The wheel gearbox of an electric truck runs in an oil bath, vented and without pressure, and this piece closes its side opening. The housing's face is 168 mm across, with a 138 mm bore, 9 mm deep, and six M6 threads on a 153 mm circle, the first level with the axle. Inside, a lock nut on the axle turns with its end 9 mm behind that face. The bath is also drained here, low down, through an M10 x 1 screw plug 8 mm long with a 14 mm sealing ring. The gearbox steers about a vertical axis 122 mm inboard of the face; castors swing nearby, so nothing on the rim may reach more than 160 mm from that axis. No bearing load reaches the piece. It gets wet and dirty from the floor. Build rate is 200 a year.

With no pressure and no bearing load, the cap has only to seal and stay clear of its neighbours. It is turned from C45, then drilled and tapped, and zinc-plated against floor dirt.

A spigot of 137.94 mm centres it in the bore. It is 8 mm long, which leaves 1 mm to the turning nut. The seal is an O-ring of 2 mm cord in a groove 134.8 mm across; the 1.6 mm gap to the bore squeezes it by 20%. Sealing on the bore means the flange needs no gasket.

The flange is 168 mm across, like the housing, and 8 mm thick. Its rim reaches √(130² + 84²) = 155 mm from the steering axis. The heads of the M6 socket screws, 10 mm across and 6 mm high, stand out further: the two level with the axle reach √(136² + 81.5²) = 159 mm, still inside the 160 allowed. Six 6.6 mm holes take the screws. The drain sits 52 mm straight below the centre, between two screws, where flange and spigot together give the plug 16 mm of metal.

CAD program (FreeCAD, mm):

```python
"""Gearbox cap. z = 0 is the housing's face; +z points outward along the axle, and +y points up."""

import math
import FreeCAD as App
import Part
from FreeCAD import Vector

CAP_T = 8
DRUM_R = 84
CAP_BORE = 138
CAP_PCD = 153
CLEAR = {3: 3.4, 4: 4.5, 5: 5.5, 6: 6.6, 8: 9, 10: 11, 12: 13.5, 16: 17.5}


def ring_of(radius, count, start=0, x=0):
    return [(x + radius * math.cos(a), radius * math.sin(a)) for a in (math.radians(start + 360 * k / count) for k in range(count))]


def revolved(*corners):
    """A body of revolution about z through (radius, z); a third number chamfers that corner."""
    points = [Vector(c[0], 0, c[1]) for c in corners]
    half = []
    for k, c in enumerate(corners):
        p = points[k]
        if len(c) > 2:
            for q in (points[k - 1], points[(k + 1) % len(points)]):
                half.append(p + (q - p) * (c[2] / (q - p).Length))
        else:
            half.append(p)
    face = Part.Face(Part.makePolygon(half + [half[0]]))
    return face.revolve(Vector(0, 0, 0), Vector(0, 0, 1), 360)


CAP_SCREWS, DRAIN_AT = ring_of(CAP_PCD / 2, 6), (0, -52)
CAP_GROOVE = CAP_BORE / 2 - 1.6


def make_gearbox_cap():
    r = CAP_BORE / 2 - 0.03
    cap = revolved((0, -CAP_T), (r, -CAP_T, 1), (r, -5.5), (CAP_GROOVE, -5.5), (CAP_GROOVE, -2.8), (r, -2.8), (r, 0), (DRUM_R, 0), (DRUM_R, CAP_T, 1), (0, CAP_T))
    holes = [Part.makeCylinder(CLEAR[6] / 2, 2 * CAP_T + 2, Vector(x, y, -CAP_T - 1)) for x, y in CAP_SCREWS]
    holes.append(Part.makeCylinder(5, 2 * CAP_T + 2, Vector(*DRAIN_AT, -CAP_T - 1)))
    return cap.cut(holes)


result = make_gearbox_cap()
Part.show(result)
```
